To free a seismometer from its anchor, current flows from a steel link through sea water to a return electrode. Design that electrode.

Datum: midpoint of the leg line on the underside of a plastic bridge, X outward, Z up.
- It hangs from the bridge on two M5 screws at X −6, Y ±12.
- The links' bare necks stand at X 22, Y ±20, Z −31, and need an open path through the water to the electrode. The steel block that carries the links hangs down to Z −24, with its back at X 10.
- Two separate circuits return here, each with up to 0.2 A. Each lead ends in an M5 ring terminal with its own screw, and one loose screw must not cut off the other circuit.
- An anchor lug stands at X −1 to 45, its top at Z −27, and must come away freely when the instrument leaves: nothing lower than Z −33.
- The hat's skin lies at X −27 or further inboard.
- Weeks in sea water at up to 6,000 m, reused on many dives.
- Two per instrument, 60 a year.

A return electrode needs wetted area, a sound contact for each circuit and little else, so one bent sheet does it. It is 316, 1.5 mm thick, laser cut with all its holes and bent once.

The short flange lies under the bridge on the two M5 screws. The other leg hangs down at X −18.5, behind the links, about 39 mm from their necks. It ends at Z −30, below the steel block, and hangs 16 mm behind the lug. At 64 mm wide the hanging leg offers some 36 cm² on its two sides. With both circuits on, 0.4 A makes about 11 mA/cm².

Each circuit has its own 5.5 mm hole, at Y ±24 and 21 mm down. One loose terminal screw therefore leaves the other circuit connected. The inside bend radius is 2 mm, more than the sheet's thickness.

The part in CadQuery (millimetres):

```python
"""Cathode.

Drawn half a turn about Z from the brief's axes: X points inboard here, and the origin lies on the bridge's underside at the brief's X -12.
"""

import cadquery as cq

CLEAR = {3: 3.4, 4: 4.5, 5: 5.5, 6: 6.6, 8: 9, 12: 13.5}
CATHODE_T, CATHODE_W, CATHODE_X, CATHODE_DROP, CATHODE_BEND = 1.52, 64, (-14, 6.5), 30, 2
CATHODE_SCREWS = [(-6, -12), (-6, 12)]
TERMINAL_Y = 24
TERMINAL_DROP = 21

(back, face), t = CATHODE_X, CATHODE_T
side = [(back, 0), (back, -t), (face - t, -t), (face - t, -CATHODE_DROP), (face, -CATHODE_DROP), (face, 0)]
cathode = (
    cq.Workplane("XZ", origin=(0, CATHODE_W / 2, 0))
    .polyline(side)
    .close()
    .extrude(CATHODE_W)
    .edges(cq.selectors.NearestToPointSelector((face - t, 0, -t)))
    .fillet(CATHODE_BEND)
    .edges(cq.selectors.NearestToPointSelector((face, 0, 0)))
    .fillet(CATHODE_BEND + t)
)
cathode = cathode.copyWorkplane(cq.Workplane("XY")).pushPoints(CATHODE_SCREWS).hole(CLEAR[5])
cathode = (
    cathode.copyWorkplane(cq.Workplane("YZ", origin=(face, 0, 0)))
    .pushPoints([(j * TERMINAL_Y, -TERMINAL_DROP) for j in (-1, 1)])  # a terminal for each burn channel
    .hole(CLEAR[5], t)
)

result = cathode
```
